The wet case of a wafer dicing saw needs its floor, front and cover ledge, 200 a year, in deionised water and silicon slurry. With X from the machine's middle, Y back from the case's front and Z up from its underside, the part fills X -388.5 to 323.5 between two end walls, meets rear wall and sump at Y 415.5, lies on frame rails whose inner faces are at X ±274.6, and at Z 164 carries a hood's foot at Y 22 and a plastic cover track reaching Y 44, with M3 screws at X -250, -70, 110 and 290, Y 38.5, and 4 mm stop pins at (-286, 31), (309, 31) and (-272, 24) that take hand pushes of about 10 N. A drive housing of 166 diameter passes up through the floor at Y 222 and travels from X -172 to 168, inside splash walls whose inner faces stand 125.5 either side of its path.

Floor, front and ledge have to hold slurry in, so they are one sheet of 304, 1.52 thick, laser-cut, folded twice and passivated after welding. No seam then lies along the low front edge, where slurry stands.

The ledge is 46 deep, 2 more than the track needs. The housing sweeps X -255 to 251, so an opening from -272 to 272 leaves 17 and 21 at its ends. That opening also stops 2.6 short of the rails' inner faces, and the floor keeps its full bearing on them. Across, it is 242 wide, which leaves 4.5 of flat floor inside each splash wall for welding.

Four holes of 4.2 in the ledge take pressed-in M3 nuts, because 1.52 of sheet holds only three turns of thread. Three more of 4.2 receive the ends of the stop pins, so that steel backs them and the plastic track doesn't take the covers' knocks alone. The floor is level, so slurry has to be flushed to the sump.

The part in CadQuery (millimetres):

```python
"""Apron. Z is counted from the floor that the saw stands on, so the case's underside lies at 756."""

import cadquery as cq

SHEET = 1.52
PANE = 4
HALF = 325
DECK_Z = 756
LEDGE_Z = 920
WALL_Y = 417
WALL_FACE = WALL_Y - SHEET
CASE_X0 = -390
LEDGE_W = 46
CASE_SPAN = (CASE_X0 + SHEET, HALF - SHEET)
CASE_FLOOR = DECK_Z + SHEET
APRON_OPENING_HALF = 272
COVER_Y = 22
COVER_STEP = 7
COVER_TRAVEL = 285
STOP_PIN_D = 4
LEFT_COVER = (-284, 22)
RIGHT_COVER = (15, HALF)
CHUCK_Y = 222
COAMING_HALF = 127

GROOVE_YS = (COVER_Y + PANE / 2, COVER_Y + COVER_STEP + PANE / 2)
TRACK_PINS = [(x + s * STOP_PIN_D / 2, y)
              for x, s, y in ((LEFT_COVER[0], -1, GROOVE_YS[1]), (LEFT_COVER[1] + COVER_TRAVEL, 1, GROOVE_YS[1]), (RIGHT_COVER[0] - COVER_TRAVEL, -1, GROOVE_YS[0]))]
CLINCH_NUT_D = 4.2  # M3
TRACK_SCREWS = [(x, 38.5) for x in (-250, -70, 110, 290)]

# Sheet is bent at an inner radius of one thickness.
BEND = 2 * SHEET

apron = (
    cq.Workplane("YZ", origin=(CASE_SPAN[0], 0, 0))
    .moveTo(LEDGE_W, LEDGE_Z)
    .lineTo(BEND, LEDGE_Z)
    .tangentArcPoint((0, LEDGE_Z - BEND), relative=False)
    .lineTo(0, DECK_Z + BEND)
    .tangentArcPoint((BEND, DECK_Z), relative=False)
    .lineTo(WALL_FACE, DECK_Z)
    .lineTo(WALL_FACE, CASE_FLOOR)
    .lineTo(BEND, CASE_FLOOR)
    .tangentArcPoint((SHEET, DECK_Z + BEND), relative=False)
    .lineTo(SHEET, LEDGE_Z - BEND)
    .tangentArcPoint((BEND, LEDGE_Z - SHEET), relative=False)
    .lineTo(LEDGE_W, LEDGE_Z - SHEET)
    .close()
    .extrude(CASE_SPAN[1] - CASE_SPAN[0])
)

opening = (
    cq.Workplane("XY", origin=(0, CHUCK_Y, DECK_Z))
    .rect(2 * APRON_OPENING_HALF, 2 * (COAMING_HALF - 6))
    .extrude(SHEET)
    .edges("|Z")
    .fillet(10)
)

result = (
    apron.cut(opening)
    .faces(">Z")
    .workplane(origin=(0, 0, LEDGE_Z))
    .pushPoints(TRACK_PINS)
    .hole(STOP_PIN_D + 0.2, SHEET)  # the ledge backs the covers' stops
    .faces(">Z")
    .workplane(origin=(0, 0, LEDGE_Z))
    .pushPoints(TRACK_SCREWS)
    .hole(CLINCH_NUT_D, SHEET)
)
```
